Three of these carry the glass pane of a spin coater's lid under an aluminium frame, so that the shut pane lies on the bowl's rim by its own weight and the frame never presses on it. With the lid shut, the frame's underside, which has an M5 thread for each, is 39 mm above the rim; the pane is 7 mm thick, and each of its holes is lined from above and below by nylon bushes with an 8.3 mm bore and 17 mm flanges 1.5 mm thick, and from its place on the rim it must be free to move 1.5 mm up or down. Opened to 90°, the 1.25 kg pane hangs on edge, and play in its holes can leave all 12 N sideways on one piece; resist and solvent vapour reach it, and 600 are needed a year.

Tightening a screw on glass would crack it or stop it floating, so this piece takes the clamping itself. One M5 screw with a washer runs up through its 5.3 mm bore into the frame and squeezes only metal.

The pane rides on an 8 mm stem, loose by 0.3 mm in the bushes. The stem is 13 mm long: 7 for the glass, 3 for the two flanges and 1.5 of float each way. Above it the body is 16 mm across, so its shoulder bears on the nylon flange. The body is 29 mm long, which is what remains of the 39 mm after 7 mm of glass, one flange and the upper float.

The open pane's 12 N acts about 6.5 mm from the shoulder. On a hollow stem of 41 mm³ section modulus that is about 2 MPa. The screw squeezes far harder: tightened to 4 N m it pulls about 4 kN, which is about 142 MPa on the stem's 28 mm². 6061 in temper T6 yields at 240 MPa or more, so it holds; a soft temper would not.

The body keeps the drawn bar's diameter, so only the stem is turned.

The model, in OpenSCAD:

```openscad
// Lid hanger, upright as in the shut lid; z = 0 is the stem's lower end, 3 mm below the bowl's rim.

$fn = 96;

LID_T = 7;
HANGER_D = 16;
HANGER_L = 29;
STEM_D = 8;
HANGER_BORE = 5.3;
LID_BUSH_T = 1.5;
FLOAT = 1.5;
STEM_L = LID_T + 2 * (LID_BUSH_T + FLOAT);
eps = 0.01;

// A cylinder between two heights.
module barrel(d, z0, z1) {
    translate([0, 0, min(z0, z1)])
        cylinder(d = d, h = abs(z1 - z0));
}

module hanger() {
    difference() {
        union() {
            barrel(STEM_D, 0, STEM_L + eps);
            barrel(HANGER_D, STEM_L, STEM_L + HANGER_L);
        }
        barrel(HANGER_BORE, -eps, STEM_L + HANGER_L + eps);
    }
}

hanger();
```
